A needle holder rides in front of a fixed splash sheet, while its guide and lead screw are behind it. Join them. Datum, at the top position: head's centre x; front face of the guide block y = 0, forward positive; block's middle z = 0.

- Guide block: 17 wide, at x = -12.5; M2 threads 2.5 deep, 12 across, 8 along.
- Nut: axis x = 4.5, y = -3.5; 6 mm body, flange on top seated at z = 9.5, M1.6 threads 5 mm to either side. It must be able to centre itself.
- Splash sheet: x ±22.5, y 9.5 to 11.
- Needle holder: seats at y = 13; M2 at x = ±26.5, z = 2.5 and 18.5.
- Home sensor: 3 mm slot at x = 17.5, y -3 to -8, 6 deep, open downward at z = -11.
- Upright behind: y = -8. On it lies the motor's plate: x ±22.5, y 9.5 to -15, z 12 to 17, bored 15 mm round the screw. The motor stands on the plate, and a servo hangs above z = 17 behind the sheet.

Stall force 24 N; needles at y = 20. 100 a year.

The sheet may not be slotted, so the slider goes round both of its edges. A bridge 8.5 mm thick lies on the guide block behind the sheet. At each end a post reaches forward to the holder, 0.7 mm outside the sheet's edge. The posts rise above the bridge to take the upper screws; between them the space stays open for the motor's plate, the motor and the servo.

I mill it in one piece from 6061, since a joint between bridge and post would tilt the needles.

The nut's boss stands on the back, and its side lies against the guide block. That squares the slider before the four block screws are tightened. Their heads are sunk, with 6 mm under them, so an M2x8 enters the block by 2 mm and cannot bottom. The nut's bore is 6.2 mm for a 6 mm body, so the nut centres on its screw.

A fin 1.6 mm thick rises into the sensor's slot near the top of the travel and trips it.

The model, in CadQuery:

```python
"""Z slider. Rides behind the splash sheet, and reaches round its edges with two posts; the nut's boss lies against the guide block's side.

x and z run as in the brief, but y runs to the rear; the brief's datum lies at y = 98, z = 159.
"""

import cadquery as cq

SIDES = (-1, 1)
Z_NUT_D = 6
Z_NUT_PITCH = 10
NUT_FLOAT = 0.2  # each nut centres itself on its screw before it is tightened
FIN_T = 1.6
HEAD_HALF = 22.5
Z_PLATE_Y = (106, 112)
Z_RAIL_X = -12.5
Z_BLOCK_Z = 159
Z_SCREW_AT = (4.5, 101.5)
Z_SENSOR_X = 17.5
SLIDER_Y, SLIDER_Z, SLIDER_POST_X, SLIDER_POST_BACK = (89.5, 98), (148.5, 168.5), 23.2, 101
WING_HALF = 30
WING_Y = (82, 85)
WING_Z = (158.5, 184.5)

# MGN7C miniature ball guide, to its catalogue sizes
GUIDE_BLOCK_W = 17
GUIDE_ACROSS = 12
GUIDE_ALONG = 8

# The thickness that screws pass before their thread
SLIDER_SCREW_GRIP = 6
Z_NUT_SCREW_GRIP = 9.5
WING_SCREW_GRIP = WING_Y[1] - WING_Y[0]

WING_SCREW_D, WING_SCREW_LENGTH = 2, 8
WING_SCREWS = [(s * 26.5, WING_Y[1], z) for s in SIDES for z in (161.5, 177.5)]
PITCH = {2: 0.4}
CLEARANCE = {1.6: 1.8, 2: 2.2}
COUNTERBORE = {2: 4.3}
DRILL_POINT = 0.3  # of the diameter


def both_sides(*corners):
    """The corners of a right half, and their mirror images."""
    return [*corners, *((-x, z) for x, z in reversed(corners))]


def block(x, y, z):
    """A box between three pairs of limits."""
    return cq.Workplane("XY", origin=(x[0], y[0], z[0])).box(
        x[1] - x[0], y[1] - y[0], z[1] - z[0], centered=False
    )


def tap_depths(d, length, grip):
    """How deep a blind thread is tapped and drilled."""
    lead = 1.5 * PITCH[d]
    tap = round(length - grip + lead + 0.05, 1)
    return tap, round(tap + lead + 0.1, 1)


def tapped_hole(d, length, grip):
    """A blind thread toward the rear, with room for the tap's lead and the drill's point."""
    pilot, (tap, drill) = d - PITCH[d], tap_depths(d, length, grip)
    return (
        cq.Workplane("XY")
        .polyline([
            (0, 0),
            (d / 2, 0),
            (d / 2, tap),
            (pilot / 2, tap),
            (pilot / 2, drill),
            (0, drill + DRILL_POINT * pilot),
        ])
        .close()
        .revolve(360, (0, 0, 0), (0, 1, 0))
    )


back = Z_PLATE_Y[0] - 0.5

slider = (
    cq.Workplane("XZ", origin=(0, SLIDER_POST_BACK, 0))
    .polyline(both_sides(
        (HEAD_HALF, SLIDER_Z[0]),
        (HEAD_HALF, WING_Z[0]),
        (WING_HALF, WING_Z[0]),
        (WING_HALF, WING_Z[1]),
        (SLIDER_POST_X, WING_Z[1]),
        (SLIDER_POST_X, SLIDER_Z[1]),
    ))
    .close()
    .extrude(SLIDER_POST_BACK - WING_Y[1])
)
# Inner corners, then the bottom ones
slider = (
    slider.edges("|Y")
    .edges(cq.selectors.BoxSelector(
        (-SLIDER_POST_X - 1, WING_Y[1], WING_Z[0] - 1),
        (SLIDER_POST_X + 1, SLIDER_POST_BACK, SLIDER_Z[1] + 1),
    ))
    .fillet(2.2)
)
slider = slider.edges("|Y").edges("<Z").fillet(1)

# Only the posts reach to the front and rear of the slider's plate
for y in ((WING_Y[1], SLIDER_Y[0]), (SLIDER_Y[1], SLIDER_POST_BACK)):
    slider = slider.cut(block((-SLIDER_POST_X, SLIDER_POST_X), y, (SLIDER_Z[0], WING_Z[1])))
    slider = slider.cut(block((-WING_HALF, WING_HALF), y, (SLIDER_Z[0], WING_Z[0])))

# Nut's boss and sensor fin
slider = slider.union(block(
    (Z_RAIL_X + GUIDE_BLOCK_W / 2, Z_SCREW_AT[0] + 7.5),
    (SLIDER_Y[1], back),
    (SLIDER_Z[1] - Z_NUT_SCREW_GRIP, SLIDER_Z[1]),
))
slider = slider.union(block(
    (Z_SENSOR_X - FIN_T / 2, Z_SENSOR_X + FIN_T / 2),
    (SLIDER_Y[1], back),
    (SLIDER_Z[0], SLIDER_Z[0] + 3.5),
))

# Nut and its screws
nut_plane = cq.Workplane("XY", origin=(*Z_SCREW_AT, SLIDER_Z[1]))
slider = slider.copyWorkplane(nut_plane).hole(Z_NUT_D + NUT_FLOAT, Z_NUT_SCREW_GRIP)
slider = (
    slider.copyWorkplane(nut_plane)
    .pushPoints([(s * Z_NUT_PITCH / 2, 0) for s in SIDES])
    .hole(CLEARANCE[1.6], Z_NUT_SCREW_GRIP)
)

# Guide block's screws
slider = (
    slider.copyWorkplane(cq.Workplane("XZ", origin=(Z_RAIL_X, SLIDER_Y[0], Z_BLOCK_Z)))
    .rarray(GUIDE_ACROSS, GUIDE_ALONG, 2, 2)
    .cboreHole(CLEARANCE[2], COUNTERBORE[2], SLIDER_Y[1] - SLIDER_Y[0] - SLIDER_SCREW_GRIP)
)

# Wing screws
wing_thread = tapped_hole(WING_SCREW_D, WING_SCREW_LENGTH, WING_SCREW_GRIP)
for p in WING_SCREWS:
    slider = slider.cut(wing_thread.translate(p))

result = slider
```
